- Houses the electronics of a wearable robot arm, behind the pack frame. Two a year, used indoors.
- Datum: the middle of its back; u across, v up.
- Stands on two shelves 62 mm deep; 168 mm is free above them. Screws of 3 mm at u = ±77, 26 and 44 mm above the shelves.
- Controller board: 120 x 86 x 1.6 mm, middle at (21.5, 15.5), holes at (-55, ±38), (42, ±38) and (0, 0) from there. Plugs and bent leads rise 41 mm above it.
- Computer: 65 x 30 mm, upright, holes on 58 x 23 mm.
- Batteries: 102 to 108 by 33 to 35 by 24 mm, to be cushioned.
- Five sensor plugs, 15 mm apart, enter the board from the right.
- Four 4 mm leads leave upward, in grommets for a 1.5 mm wall.
- A switch (19.2 x 13 mm cut-out) and an M12 charging socket.
- The lid comes off for service.

Board, computer and battery lie side by side, so the box is 170 mm wide and 140 mm high. The back is 2.4 mm thick, the bosses lift the boards by 6 mm, and the tallest leads end near 51 mm. A depth of 53 mm holds them.

I print it in PETG, lying on its back. Corner posts hold M3 inserts, because the lid is opened often. A fence of 112 x 37 mm leaves room for foam round any of the batteries, and a gap in it lets their leads out.

The upper wall has open notches for the grommets, thinned to 1.5 mm there. The leads drop in with their plugs on, and the lid keeps them down. The sensor sockets look out through one window, 76 x 10 mm, so those plugs pull free if snagged. Switch and charging socket are in the left wall; flats keep the socket from turning. A notch below takes a key on the lid, so it can't go on the wrong way round.

CAD program (build123d, mm):

```python
"""Control box."""

from build123d import *

MIDLINE = 275  # the wearer's middle
M3_CLEAR = 3.4
SINK_D = 6
SINK_BORE = 7.5
LID_INSERT_D, LID_INSERT_L = 4, 6  # M3
BRACKET_T = 20
FOOT_Y = 188
FOOT_SCREWS_Z = (-205, -223)
BOX_W = 170
BOX_H = 140
BOX_DEEP = 53
BOX_WALL = 2.4
BOX_FOOT = -249
BOSS_D, BOSS_H, POST = 8, 6, 10
BOARD_AT = (21.5, 15.5)
BOARD_HOLES = [(u, v) for u in (-55, 42) for v in (-38, 38)] + [(0, 0)]
COMPUTER_AT = (-58, 14)
COMPUTER_HOLES = (23, 58)
BATTERY, FENCE, FENCE_LEAD_IN = (105, 34, 24), (112, 37, 24), 1  # the fence takes 3S packs of 102 to 108 by 33 to 35
BATTERY_AT, FENCE_AT = [(0, BOX_WALL + (size[1] - BOX_H) / 2) for size in (BATTERY, FENCE)]
PAD_SQUEEZED = 4
LID_KEY = (12, 5)
CHARGE_AT = (-40, 34)  # in the left wall
SWITCH_AT, SWITCH_CUT = (-8, 32), (19.4, 13)  # in the left wall; cut-out for a 21 x 15 rocker switch
LID_SCREWS = [(u * (BOX_W - POST) / 2, v * (BOX_H - POST) / 2) for u in (-1, 1) for v in (-1, 1)]
SERVO_SOCKETS = [(6, 32), (-8, 32), (-22, 32)]
STOP_SOCKET = (-42, 32)
SENSOR_WINDOW = (76, 10)
GROMMET_HOLE, GROMMET_D, GROMMET_T = 6, 9, 1.5
LEAD_RISE = BOX_DEEP - GROMMET_D / 2  # the lid keeps the grommets in their notches
X, Y, Z = Vector(1, 0, 0), Vector(0, 1, 0), Vector(0, 0, 1)
UP = (Align.CENTER, Align.CENTER, Align.MIN)
DOWN = (Align.CENTER, Align.CENTER, Align.MAX)


def facing(point, way):
    """The place of a hole's mouth or a screw's head; way points out of the work."""
    return Location(Plane(point, z_dir=way))


def grid(centre, size):
    return [(centre[0] + u * size[0] / 2, centre[1] + v * size[1] / 2) for u in (-1, 1) for v in (-1, 1)]


def bore(places, d, depth):
    with Locations(*places):
        Cylinder(d / 2, depth, align=DOWN, mode=Mode.SUBTRACT)


def countersink(places, depth, sunk=0, head=SINK_D, d=M3_CLEAR, mouth=SINK_BORE):
    """A clearance hole whose 90 degree seat lies sunk below its mouth."""
    bore(places, d, depth)
    if sunk:
        bore(places, mouth, sunk)
    with Locations(*[p * Pos(0, 0, -sunk) for p in places]):
        Cone(d / 2, head / 2, (head - d) / 2, align=DOWN, mode=Mode.SUBTRACT)


BOX_SCREWS = [(s * (MIDLINE - FOOT_Y - BRACKET_T / 2), z - BOX_FOOT - BOX_H / 2) for s in (-1, 1) for z in FOOT_SCREWS_Z]
BOARD_Z = BOX_WALL + BOSS_H
BATTERY_Z = BOX_WALL + PAD_SQUEEZED
SWITCH_PLACE = Location(Plane((-BOX_W / 2, *SWITCH_AT), x_dir=Z, z_dir=-X))
CHARGE_PLACE = Location(Plane((-BOX_W / 2, *CHARGE_AT), x_dir=Y, z_dir=-X))
KEY_PLACE = Pos(0, (BOX_WALL - BOX_H) / 2, 0)
BATTERY_LEAD_Z = BATTERY_Z + 17


def on_board(spot):
    return BOARD_AT[0] + spot[0], BOARD_AT[1] + spot[1]


GROMMETS = [Location(Plane((on_board(s)[0], BOX_H / 2 - BOX_WALL + GROMMET_T, LEAD_RISE), x_dir=Z, z_dir=Y)) for s in SERVO_SOCKETS + [STOP_SOCKET]]
DC_PANEL_SOCKET_NECK = 12  # major diameter of the neck's thread
DC_PANEL_SOCKET_FLATS = 11  # across the neck's two flats

with BuildPart() as part:
    with BuildSketch():
        RectangleRounded(BOX_W, BOX_H, POST / 2)
    extrude(amount=BOX_DEEP)
    with BuildSketch(Plane.XY.offset(BOX_WALL)):
        Rectangle(BOX_W - 2 * BOX_WALL, BOX_H - 2 * BOX_WALL)
        with Locations(*LID_SCREWS):
            RectangleRounded(POST, POST, 2, mode=Mode.SUBTRACT)
    extrude(amount=BOX_DEEP, mode=Mode.SUBTRACT)
    bosses = [on_board(hole) for hole in BOARD_HOLES] + grid(COMPUTER_AT, COMPUTER_HOLES)
    with Locations(*[(u, v, BOX_WALL) for u, v in bosses]):
        Cylinder(BOSS_D / 2 - 1, BOSS_H, align=UP)
    with BuildSketch(Plane.XY.offset(BOX_WALL)):  # the battery's fence
        with Locations(FENCE_AT):
            Rectangle(FENCE[0] + 2 * BOX_WALL, FENCE[1] + 2 * BOX_WALL)
            Rectangle(*FENCE[:2], mode=Mode.SUBTRACT)
    extrude(amount=FENCE[2])
    rim = [e for e in part.edges() if abs(e.center().Z - BOX_WALL - FENCE[2]) < 0.1 and e.length > 2 * BOX_WALL]
    chamfer([e for e in rim if abs(e.center().X) < FENCE[0] / 2 + 0.1 and abs(e.center().Y - FENCE_AT[1]) < FENCE[1] / 2 + 0.1], FENCE_LEAD_IN)
    with Locations((FENCE[0] / 2, BATTERY_AT[1], BATTERY_LEAD_Z - 3)):
        Box(3 * BOX_WALL, FENCE[1] / 2, FENCE[2], align=UP, mode=Mode.SUBTRACT)  # for the battery's leads
    bore([facing((u, v, BOARD_Z), Z) for u, v in bosses], 1.8, BOSS_H + 1)
    bore([facing((u, v, BOX_DEEP), Z) for u, v in LID_SCREWS], LID_INSERT_D, LID_INSERT_L + 2)
    countersink([facing((u, v, BOX_WALL), Z) for u, v in BOX_SCREWS], BOX_WALL)
    with Locations(*GROMMETS):  # notches for the leads, in a wall thinned for their grommets
        for d, align in ((GROMMET_HOLE, Align.CENTER), (GROMMET_D + 2, Align.MIN)):
            Cylinder(d / 2, 2 * BOX_WALL, align=(Align.CENTER, Align.CENTER, align), mode=Mode.SUBTRACT)
            Box(GROMMET_D, d, 2 * BOX_WALL, align=(Align.MIN, Align.CENTER, align), mode=Mode.SUBTRACT)
    with Locations(SWITCH_PLACE):
        Box(*SWITCH_CUT, BOX_WALL, align=DOWN, mode=Mode.SUBTRACT)
    with BuildSketch(Plane(CHARGE_PLACE)):  # for an M12 barrel socket with two flats
        Circle(DC_PANEL_SOCKET_NECK / 2 + 0.15)
        Rectangle(2 * DC_PANEL_SOCKET_NECK, DC_PANEL_SOCKET_FLATS + 0.4, mode=Mode.INTERSECT)
    extrude(amount=-BOX_WALL, mode=Mode.SUBTRACT)
    with Locations(((BOX_W - BOX_WALL) / 2, BOARD_AT[1], BOARD_Z)):
        Box(BOX_WALL, *SENSOR_WINDOW, align=UP, mode=Mode.SUBTRACT)  # the five sensor leads plug in from outside, and pull free if snagged
    with Locations(KEY_PLACE * Pos(0, 0, BOX_DEEP)):
        Box(LID_KEY[0] + 0.6, BOX_WALL, LID_KEY[1] + 0.4, align=DOWN, mode=Mode.SUBTRACT)

result = part.part
```
